The last piece of a helicopter's exhaust is a loose tail tube that slides on the hot pipe. A stay rod, nearly parallel to the pipe, keeps it from walking off. Design the point where the rod grips the tail.

The tail is stainless tube, 172 mm outside, with a wall of only 1.5 mm. The rod ends in a ball joint with an 8 mm bore and a 22 mm wide ball, its bore square to the tube's length. The ball's centre is 34 mm above the tube's surface, 60 mm from the tail's end and 16 mm to one side of the tube's middle plane.

Weight at 3 g and the sliding pipe's friction pull along the tube with up to 100 N. The metal there reaches an estimated 230 °C. We make 6 a year.

The pull is small, but the tube is thin and would dent under a short foot. So the lug is a flat plate standing along the tube, with a 68 mm foot that spreads the load in the direction of the pull. At 34 mm height, 100 N gives only 3.4 N m at the weld. The plate narrows to 24 mm at the top, with rounded corners.

It is laser-cut from 10 mm stainless 304, which welds to the tail and bears the heat. Centred on the tube, its side face lies 5 mm out, so the 22 mm ball rests on it with its centre at 16 mm.

The 10 mm also gives the thread its length. The hole is tapped M8 and takes about 8 mm of bolt. There is no nut behind it, and thread lock would not last at 230 °C, so the bolt's head is wired. On a plain lug that wire would have nothing to hold, and the bolt could unscrew and free the tail. So a 2 mm hole is drilled through the plate for the wire, 24 mm from the bolt's axis toward the tail's end and 24 mm nearer the tube, where the wire passes clear of the rod's eye. With a matching hole on the other side of the bolt, the plate can be welded on either way round, on the left exhaust or the right.

CAD program (FreeCAD, mm):

```python
"""Stay lug. The origin is on the bolt hole's axis, in the side face away from the ball; x runs along the tube, y away from it and z toward the ball."""

import FreeCAD as App
import Part
from FreeCAD import Vector

TAIL_D = 172
STAY_LUG = 10
STAY_TIP = (1110, 120)


def drilled(shape, places, diameter, depth):
    """Holes into a face."""
    return shape.cut([Part.makeCylinder(diameter / 2, depth, place, Vector(0, 0, -1)) for place in places])


foot = TAIL_D / 2 - STAY_TIP[1]
outline = Part.makePolygon([
    Vector(-34, foot, 0),
    Vector(34, foot, 0),
    Vector(12, 13, 0),
    Vector(-12, 13, 0),
    Vector(-34, foot, 0),
])
lug = Part.Face(outline).extrude(Vector(0, 0, STAY_LUG))

# the upright edges at the tip
corners = [e for e in lug.Edges if e.CenterOfMass.y > 0 and abs(e.CenterOfMass.z - STAY_LUG / 2) < 1e-6]
lug = lug.makeFillet(10, corners)

lug = drilled(lug, [Vector(0, 0, STAY_LUG)], 8, STAY_LUG)
lug = drilled(lug, [Vector(x, -24, STAY_LUG) for x in (-24, 24)], 2, STAY_LUG)  # for the bolt's safety wire, on either exhaust

result = lug
Part.show(result)
```
